A patient wears a half-kilogram drive unit on a trouser belt and may have only one good hand to put it there.

What the clip must do:
- Hold on a belt 40 mm wide and up to 4 mm thick, and not slip off when the wearer sits or bends.
- Go on and come off by hand, without undoing the belt.
- Bolt to the unit's flat lid, 2 mm thick, with two M3 x 6 screws 16 mm apart that come through from inside.
- Stay within 100 mm of length from the screws, across the belt, and 15 mm of height over the lid.
- Have no sharp edges toward the body.

Ten are needed a year.

The belt has to slide in under a springy arm and be trapped there. I print the clip solid in PETG, lying on its side, so the arm bends along the layers instead of peeling them apart.

The arm is 30 mm wide and 3 mm thick, with 52 mm free between root and hook, enough for the 40 mm belt. The gap narrows from 5 mm at the root to 2 mm at the hook, so a thick belt lifts the arm and is pinched. The hook rests on the lid and is undercut by 0.3 mm, to catch the belt's edge. Beyond it the tip rises 5 mm to lead the belt in.

Passing a 4 mm belt lifts the hook by 4 mm. That strains the arm by 1.5 x 3 x 4 / 52² = 0.7%, and takes about 12 N at a modulus of 2,000 MPa, which one hand can manage.

Two melted-in inserts in the 12 mm wide root take the screws.

The 0.8 mm rounding takes only the corners of the profile, and alone it would leave the edges along both sides of the arm's outer face, which lies against the body, square. So these have a 0.6 mm chamfer, from the root round the tip. At 45 degrees it also prints without support on the side that lies on the bed.

CAD program (CadQuery, mm):

```python
"""Belt clip. For a 40 mm belt. The undercut hook lies on the lid, and a belt thicker than the hook is high bends the arm, which then pinches it."""

import cadquery as cq

M3_CLEAR = 3.4
INSERT_D, INSERT_L, INSERT_HOLE_L = 4, 4, 6.5
CLIP_W = 30
CLIP_ROOT = 12
CLIP_H = 8
CLIP_T = 3
CLIP_L = 70
CLIP_SCREW_Y = 8
HOOK_L, HOOK_H, HOOK_UNDERCUT = 12, 2, 0.3


def insert_hole(depth=INSERT_HOLE_L):
    """The bore for a heat-set M3 insert and the screw's tip, below z = 0."""
    tip = cq.Workplane("XY").circle(M3_CLEAR / 2).extrude(-depth)
    return cq.Workplane("XY").circle(INSERT_D / 2).extrude(-INSERT_L).union(tip)


root, hook = CLIP_ROOT / 2, HOOK_L - CLIP_L
clip = (
    cq.Workplane("XZ")
    .polyline([(root, 0), (root, CLIP_H), (-root, CLIP_H), (hook - 3, HOOK_H + CLIP_T), (-CLIP_L, CLIP_H), (-CLIP_L, CLIP_H - CLIP_T), (hook - 3, 0), (hook + HOOK_UNDERCUT, 0),
               (hook, HOOK_H), (-root, CLIP_H - CLIP_T), (-root, 0)])
    .close()
    .extrude(CLIP_W / 2, both=True)
    .edges("|Y").filter(lambda e: e.Center().z > HOOK_H + 0.5).fillet(0.8)
    .edges("|X").edges(">Z").chamfer(0.6)  # toward the body: from the root it runs on over the roundings, along both sides and round the tip
)
bore = insert_hole(INSERT_L + 1).rotate((0, 0, 0), (1, 0, 0), 180)
for y in (CLIP_SCREW_Y, -CLIP_SCREW_Y):
    clip = clip.cut(bore.translate((0, y, 0)))

result = clip
```
